In a crawler's travel drive, two planetary stages turn one internally toothed drum, which drives the hub with 8,200 N m rated and 11,700 N m at stall. Gearing is module 2.5 at 25°, for 80 internal teeth with a profile shift of 0.4 module. Measured from the hub's front face, the slow planets run from 0.2 to 52.2 mm and the fast ones from 73.2 to 95.7 mm. The hub has a 210 mm bore with a chamfered mouth for a 1.5 mm O-ring, twelve M10 threads on a 226 mm circle, and four 10 mm dowels on the same circle, midway between threads, that stand out 15 mm. A cover with a 207.9 mm pilot, 4 mm long, closes the front over a 1.5 mm O-ring. The sprocket, with a 256.5 mm bore, must pass over the drum.

Both stages use the same teeth, so one broach cuts them in a single pass, right through a turned tube of heat-treated 42CrMo4. The teeth are then induction-hardened, and the pilots and dowel holes are ground afterwards to correct any distortion.

The outside is 248 mm, so the sprocket slides over it. The tooth roots reach 204 mm, and along the teeth the 10.5 mm screw holes keep between 5 and 6 mm of wall on both sides.

At rated torque the hub joint carries 8,200 N m / 0.113 m = 73 kN. Twelve screws at 45 kN each hold 81 kN at a friction of 0.15, and the four dowels help at stall, where it is 104 kN.

The body is 101 mm long. Its teeth end 5 mm short of the front, just past the fast planets, where a 208 mm recess takes the cover's pilot. The recess has a chamfered mouth for the O-ring. At the rear, a 209.9 mm pilot enters the hub by 5 mm.

The part in CadQuery (millimetres):

```python
"""Ring gear. Its z runs toward the cover, and the hub's front face lies at z = 32."""

import math
import cadquery as cq

CLEAR = {6: 6.6, 10: 10.5, 12: 13, 14: 15, 16: 17.5}  # holes for screws
DRIVE_BOLTS = 12
HUB_FRONT = 32
DRUM_D = 248
DRUM_CIRCLE = 226
RING_END = 133
COVER_SPIGOT_D = 208
COVER_SPIGOT = 4
BEARING_D = 210
DOWEL_ANGLES, DOWEL_L, RING_DOWEL_HOLE = [15, 105, 195, 285], 30, 10.05  # on the drum's wide circle the dowels need more room
RING_PILOT = 5
JOINT_CHAMFER = 2.05
MODULE, PRESSURE_ANGLE, SHIFT, BACKLASH, RING_TEETH, RING_TIP_D = 2.5, 25, 0.4, 0.12, 80, 195


def polar(r, degrees):
    return r * math.cos(math.radians(degrees)), r * math.sin(math.radians(degrees))


def flank(teeth, shift, backlash, root, tip, module):
    """Points (radius, degrees from the tooth's middle) up one involute flank."""
    pressure, pitch_r = math.radians(PRESSURE_ANGLE), module * teeth / 2
    base, involute = pitch_r * math.cos(pressure), lambda a: math.tan(a) - a
    half = (module * (math.pi / 2 + 2 * shift * math.tan(pressure)) - backlash) / 2 / pitch_r + involute(pressure)
    radii = [root + (tip - root) * (k / 2) ** 1.3 for k in range(3)]
    return [(r, math.degrees(half - involute(math.acos(base / r)))) for r in radii]


def gear(teeth, shift, backlash, root, tip, module=MODULE):
    """A spur gear's outline, with a tooth on +x."""
    side = flank(teeth, shift, backlash, root, tip, module)
    step = 360 / teeth
    outline = cq.Workplane("XY").moveTo(*polar(root, -side[0][1]))
    for k in range(teeth):
        rising, falling = ([polar(r, k * step + way * a) for r, a in side] for way in (-1, 1))
        outline = (
            outline.threePointArc(rising[1], rising[2])
            .threePointArc(polar(tip, k * step), falling[2])
            .threePointArc(falling[1], falling[0])
            .threePointArc(polar(root, (k + 0.5) * step), polar(root, (k + 1) * step - side[0][1]))
        )
    return outline.close()


DRUM_DOWELS = [polar(DRUM_CIRCLE / 2, a) for a in DOWEL_ANGLES]
RING_REAR, RING_PILOT_D, RING_TEETH_END = HUB_FRONT - RING_PILOT, BEARING_D - 0.1, RING_END - COVER_SPIGOT - 1
RING_TIP_R, RING_PILOT_R, DRUM_R, COVER_SPIGOT_R = RING_TIP_D / 2, RING_PILOT_D / 2, DRUM_D / 2, COVER_SPIGOT_D / 2
RING_BLANK = [
    (RING_TIP_R, RING_REAR),
    (RING_PILOT_R - 0.5, RING_REAR),
    (RING_PILOT_R, RING_REAR + 0.5),
    (RING_PILOT_R, HUB_FRONT),
    (DRUM_R - 1, HUB_FRONT),
    (DRUM_R, HUB_FRONT + 1),
    (DRUM_R, RING_END - 1),
    (DRUM_R - 1, RING_END),
    (COVER_SPIGOT_R + JOINT_CHAMFER, RING_END),
    (COVER_SPIGOT_R, RING_END - JOINT_CHAMFER),
    (COVER_SPIGOT_R, RING_TEETH_END),
    (RING_TIP_R, RING_TEETH_END),
]
RING_ROOT_R = MODULE * (RING_TEETH / 2 - SHIFT + 1.25)


def ring_teeth():
    return gear(RING_TEETH, -SHIFT, -BACKLASH, root=RING_TIP_D / 2 - 0.5, tip=RING_ROOT_R)


blank = cq.Workplane("XZ").polyline(RING_BLANK).close().revolve(360, (0, 0, 0), (0, 1, 0))

bolt_holes = (
    cq.Workplane("XY")
    .polarArray(DRUM_CIRCLE / 2, 0, 360, DRIVE_BOLTS)
    .circle(CLEAR[10] / 2)
    .extrude(RING_END + 1)
)

dowel_holes = (
    cq.Workplane("XY", origin=(0, 0, HUB_FRONT))
    .pushPoints(DRUM_DOWELS)
    .circle(RING_DOWEL_HOLE / 2)
    .extrude(DOWEL_L / 2 + 1)
)

result = blank.cut(ring_teeth().extrude(RING_END)).cut(bolt_holes).cut(dowel_holes)
```
